- Holds a small circuit board with an optical switch upright beside a turning toothed disc, on the flat rear plate of a motor.
- Datum: the plate's face, and the upright plane where the board's two spacers end. That plane faces the motor's axis, 57.4 mm from it at one place and 60.4 mm at the other.
- Board screws: two M3, 23.9 mm above the plate, 8 mm either side of the centre line.
- Plate threads: two M3, 8.5 mm outward of the upright plane, 14 mm either side of the centre line.
- The fitter must be able to shift the board sideways by 2 mm each way, to set the signal against a notch in the shaft's disc. Height and distance stay fixed.
- Room: 40 mm wide, 50 mm high, and within 79 mm of the motor's axis.
- It carries about 10 g, in dry air.
- Two per motor, 600 a year.

Only one direction needs adjusting, so the bracket fixes the other two. It is an angle of 1.5 mm stainless sheet, 36 mm wide, laser-cut and bent once. 304 needs no coating, and the cutter makes holes and slots in the same pass.

The upright is 28.5 mm high. Its two slots are 3.4 mm high and 7.4 mm long, which gives an M3 screw 2 mm of travel each way.  The slots lie level, so the beam keeps its height while the board is shifted.

The foot points away from the disc and is 13 mm long. Its screws are then clear of the board and can be reached from behind. Their plain 3.4 mm holes start 3.8 mm beyond the bend, so bending doesn't pull them oval.

With only 10 g to carry, the sheet needs no ribs.

CAD program (CadQuery, mm):

```python
"""Sensor bracket."""

import cadquery as cq

CLEARANCE = {3: 3.4, 4: 4.3, 5: 5.5}
GASKET_T = 3
SEAT_DEPTH = 2.4
FLANGE_H = 26
BELL_T = 10
REAR_T = 17
SHELL_L = 134.5
DISC_Z = 199
RING_T = 2.5
TACH_T = 1
SENSOR_HOLES, SENSOR_TRIM = [(-8, 15), (8, 15)], 4  # slots in the bracket trim the beam to the notch
BRACKET_W = 36
BRACKET_H = 28.5
BRACKET_FOOT = 13
BRACKET_T = 1.5
FOOT_HOLES = [(8.5, -14), (8.5, 14)]
PLATE_T = 5
FACE_Z = GASKET_T - SEAT_DEPTH
BELL_Z = FACE_Z + FLANGE_H
SHELL_Z = BELL_Z + BELL_T
REAR_Z = SHELL_Z + SHELL_L
PLATE_Z = REAR_Z + REAR_T
DECK_Z = PLATE_Z + PLATE_T
BEAM_Z = DISC_Z + RING_T + TACH_T / 2


t = BRACKET_T
bracket = (
    cq.Workplane("XZ")
    .workplane(offset=-BRACKET_W / 2)
    .polyline([(0, BRACKET_H), (0, 0), (BRACKET_FOOT, 0), (BRACKET_FOOT, t), (t, t), (t, BRACKET_H)])
    .close()
    .extrude(BRACKET_W)
    .edges("|Y and <X and <Z")
    .fillet(2 * t)
    .edges(cq.selectors.NearestToPointSelector((t, 0, t)))
    .fillet(t)
)
bracket = (
    bracket.copyWorkplane(cq.Workplane("XY", origin=(0, 0, t)))
    .pushPoints(FOOT_HOLES)
    .hole(CLEARANCE[3], t)
)
slots = (
    cq.Workplane("YZ", origin=(0, 0, BEAM_Z - DECK_Z))
    .pushPoints(SENSOR_HOLES)
    .slot2D(SENSOR_TRIM + CLEARANCE[3], CLEARANCE[3])
    .extrude(t)
)

result = bracket.cut(slots)
```
